Holds the reed switch that finds the zero position of a rotary table; a magnet sits in the table's rim.

- Fixing: vertical side face of a motor housing, with two M3 threads, one 13 mm above the other.
- Switch: a block 23 mm high, 21 mm wide and 13 mm thick, 8 g. Its back stands square to the housing face, 12.6 mm from the line of the threads towards the table. Its two M3 screws are 10 and 21 mm out from the housing, at half its height.
- The switch hangs 1 mm above the turning rim, whose top is 6 mm below the lower thread. Height must adjust by at least 0.5 mm either way.
- The magnet's reach varies, so there should be a second position about 10 mm further over the rim.
- Dry dust, slight vibration; 12 a year.

Two faces at right angles call for a bent angle. It is laser-cut from 2 mm S235 and bent once, with a 29 mm foot on the housing and a 27 mm leg for the switch. Both are 23 mm wide, the height of the switch.

- The foot has a vertical slot 3.4 mm wide and 18 mm long. Both M3 screws pass through it: they span 16 mm, so the bracket can move 1 mm up or down.
- A second slot, 10 mm further from the bend, is for a weak magnet. With the screws in that one, the switch sits 10 mm further over the rim.
- The leg has plain 3.4 mm holes, because all the adjustment is in the foot.

Moved fully down, the switch would touch the rim, so the gap is set with a feeler gauge. The bracket is tumbled and blackened.

CAD program (CadQuery, mm):

```python
"""Home bracket, drawn with its foot flat on z = 0 and its heel at x = 0. On the housing y points up, z out from the face and x away from the table."""

import cadquery as cq

HOME_SCREW_X = 11  # this and the bend are counted from the middle of the housing face
HOME_BEND_X = -1.6
REED_SCREWS = (10, 21)


class Bracket:
    """A bent angle, inside radius t. Slots are (distance from the heel, across, width, length, angle)."""

    def __init__(self, t, foot, leg, width, corner, foot_slots, leg_slots):
        self.t = t
        self.foot = foot
        self.leg = leg
        self.width = width
        self.corner = corner
        self.foot_slots = foot_slots
        self.leg_slots = leg_slots


HOME_BRACKET = Bracket(2, 29, 27, 23, 1, [(HOME_SCREW_X - HOME_BEND_X + x, 0, 3.4, 18, 90) for x in (0, 10)], [(z, 0, 3.4, 0, 0) for z in REED_SCREWS])
b = HOME_BRACKET

angle = (
    cq.Workplane("XZ")
    .moveTo(2 * b.t, 0)
    .lineTo(b.foot, 0)
    .lineTo(b.foot, b.t)
    .lineTo(2 * b.t, b.t)
    .tangentArcPoint((b.t, 2 * b.t), relative=False)
    .lineTo(b.t, b.leg)
    .lineTo(0, b.leg)
    .lineTo(0, 2 * b.t)
    .tangentArcPoint((2 * b.t, 0), relative=False)
    .close()
    .extrude(b.width / 2, both=True)
    .edges("(|Z and >X) or (|X and >Z)")
    .fillet(b.corner)
)

for plane, slots in (("XY", b.foot_slots), ("ZY", b.leg_slots)):
    for along, across, width, length, turn in slots:
        slot = cq.Workplane(plane).center(along, across)
        slot = slot.slot2D(length, width, turn) if length else slot.circle(width / 2)
        angle = angle.cut(slot.extrude(b.t, both=True))

result = angle
```
